Inside a toy-sized wheel gearbox, one compound gear must link an 18-tooth pinion to a 32-tooth output gear, both module 0.5 and on the same axle, slowing the first by 1.5:1 and driving the second at 2.67:1. It turns freely on a fixed 2 mm steel pin, 11.25 mm from that axle. Heights from the case's joint plane: the 18-tooth pinion ends at 5.1 mm, and the output gear fills 5.2 to 7.7 mm. A crown gear on the same pin ends at 1.0 mm, the case's ceiling is at 8.1 mm, and the motor's pinion passes underneath, up to 2.55 mm. At stall the gear passes 0.030 N m; it runs at 533 rpm in grease. A year's need is 12,000.

The ratios give 27 teeth in and 12 out. I mould both in one piece of acetal, which runs on a greased steel pin without a bush. Both sets of teeth and the 2.1 mm bore sit in the same half of the mould, so they stay concentric.

The 27-tooth wheel is 2 mm thick, from 2.9 to 4.9 mm: 0.35 mm above the motor's pinion and 0.3 mm below the output gear. A slim 4.2 mm hub reaches down to 1.1 mm and spaces it off the crown gear.

Twelve and 32 standard teeth would want 11.0 mm centres. Shifting the small pinion's profile by half a module brings them to 11.25 mm and thickens its roots, which would otherwise be undercut. The 9.8 N tooth load gives about 26 MPa over the 2.5 mm mesh.

The gate's stub lies in a 0.6 mm deep dimple beside the hub, clear of the thrust face.

CAD program (CadQuery, mm):

```python
"""Third gear. Runs free on the pin, above the crown gear."""

import math
import cadquery as cq

SIDES = (-1, 1)
LEAD_IN = 0.3
CASE_FLOOR = 8.1
PIN_BORE = 2.1
MODULE, PRESSURE_ANGLE, TOOTH_THINNING = 0.5, 20, 0.05
THIRD_WHEEL = 27
THIRD_PINION = 12
CROWN_TOP = 1
THIRD_Z = 2.9
GEAR_FACE = 2
END_PLAY = 0.1
THIRD_GATE = 4.1
DIMPLE_R = 1.3
DIMPLE_DEEP = 0.6


def polar(radius, degrees):
    return radius * math.cos(math.radians(degrees)), radius * math.sin(math.radians(degrees))


def half_tooth(teeth, shift, radius):
    """Half the angle, in degrees, that an involute tooth fills at that radius."""
    involute = lambda angle: math.tan(angle) - angle
    pressure, pitch_r = math.radians(PRESSURE_ANGLE), MODULE * teeth / 2
    thickness = MODULE * (math.pi / 2 + 2 * shift * math.tan(pressure)) - TOOTH_THINNING
    local = math.acos(min(pitch_r * math.cos(pressure) / radius, 1))
    return math.degrees(thickness / (2 * pitch_r) + involute(pressure) - involute(local))


def gear_outline(teeth, shift=0.0, tip=None):
    """An involute spur gear with a tooth on +x."""
    pitch_r = MODULE * teeth / 2
    tip, root = tip or pitch_r + MODULE * (1 + shift), pitch_r - MODULE * (1.25 - shift)
    foot = pitch_r * math.cos(math.radians(PRESSURE_ANGLE))
    flank = [(r, half_tooth(teeth, shift, r)) for r in (foot, (foot + tip) / 2, tip)]
    outline, step = cq.Workplane("XY", origin=(0, 0, THIRD_Z)), 360 / teeth
    for middle in (k * step for k in range(teeth)):
        rise, fall = ([polar(r, middle + way * half) for r, half in flank] for way in SIDES)
        before, after = (polar(root, middle + way * flank[0][1]) for way in SIDES)
        outline = outline.lineTo(*before) if middle else outline.moveTo(*before)
        outline = (
            outline.lineTo(*rise[0])
            .threePointArc(rise[1], rise[2])
            .lineTo(*fall[2])
            .threePointArc(fall[1], fall[0])
            .lineTo(*after)
        )
    return outline.close()


def gate_dimple(x, z):
    return cq.Workplane(obj=cq.Solid.makeCone(DIMPLE_R, DIMPLE_R - 0.2, DIMPLE_DEEP, cq.Vector(x, 0, z)))


pinion = (
    gear_outline(THIRD_PINION, 0.5, 3.66)
    .extrude(CASE_FLOOR - END_PLAY - THIRD_Z)
    .rotate((0, 0, 0), (0, 0, 1), 180 / THIRD_PINION)
)
hub = (
    cq.Workplane("XY", origin=(0, 0, CROWN_TOP + END_PLAY))
    .circle(2.1)
    .extrude(THIRD_Z - CROWN_TOP - END_PLAY)
)

gear = (
    gear_outline(THIRD_WHEEL)
    .extrude(GEAR_FACE)
    .union(pinion)
    .union(hub)
    .faces("<Z")
    .workplane(origin=(0, 0, 0))
    .hole(PIN_BORE)
    .faces("<Z")
    .edges(cq.selectors.RadiusNthSelector(0))
    .chamfer(LEAD_IN)
    .cut(gate_dimple(THIRD_GATE, THIRD_Z))
)

result = gear
```
